Mount a NEMA 23 stepper beside a vacuum chamber. Four posts, 10 mm across, stand out from the chamber wall. The motor sits between them, and its shaft points away from the wall.

From the motor's axis, with y toward the driven shaft 70 mm away, the posts are at x = ±37, y = 12 and -27. An M5 screw goes down each into the chamber. The motor has a 38.1 mm pilot 1.6 mm high, and four 5.1 mm holes on a 47.14 mm square in a 5 mm flange. Its flange face is to lie level with the ends of the posts. A rotating gear on the driven shaft, 114 mm across, passes 6 mm beyond that level.

The motor weighs 0.46 kg and gives 0.55 N m. The gear mesh must be adjustable by a few tenths of a millimetre at assembly. Room air, 30 machines a year.

Motor flange and post ends share one level, so a single flat plate can bear on both, and the shaft then stands square to the wall without any machining. It is laser cut from 304 and needs no paint, only tapping and tumbling.

The gear leaves 6 mm. A 4 mm plate keeps 2 mm clear, and M4 x 10 screws through the 5 mm flange stand out only 1 mm. The plate itself is tapped M4, because nuts would touch the gear. The heads of the M5 screws stand out 5 mm, but the nearest lie 69 mm from the driven shaft and pass 7 mm outside the gear's rim.

It measures 92 x 72 mm, which leaves 6 mm of metal outside the post holes. The centre hole is 38.3 mm and locates the motor's pilot. The post holes are 5.5 mm for M5 screws, so plate and motor can shift 0.25 mm either way to set the mesh before the screws are tightened.

The model, in CadQuery:

```python
"""Motor plate."""

import cadquery as cq

MODULE = 1
WHEEL_TEETH = 112
PINION_TEETH = 28
CENTRES = MODULE * (WHEEL_TEETH + PINION_TEETH) / 2
MOTOR_PITCH = 47.14
MOTOR_PILOT = 38.1
MOTOR_PLATE_T = 4
MOTOR_PILLARS = [(x, y) for x in (-37, 37) for y in (-58, -97)]
CLEAR = {3: 3.4, 4: 4.5, 5: 5.5, 6: 6.6, 8: 9}

plate = (
    cq.Workplane("XY", origin=(0, 0, -MOTOR_PLATE_T))
    .rect(92, 72)
    .extrude(MOTOR_PLATE_T)
    .edges("|Z")
    .fillet(5)
    .faces(">Z")
    .workplane(origin=(0, 0, 0))
    .hole(MOTOR_PILOT + 0.2)  # NEMA 23
    .rarray(MOTOR_PITCH, MOTOR_PITCH, 2, 2)
    .hole(4)
    .pushPoints([(x, y + CENTRES) for x, y in MOTOR_PILLARS])
    .hole(CLEAR[5])
)

result = plate
```
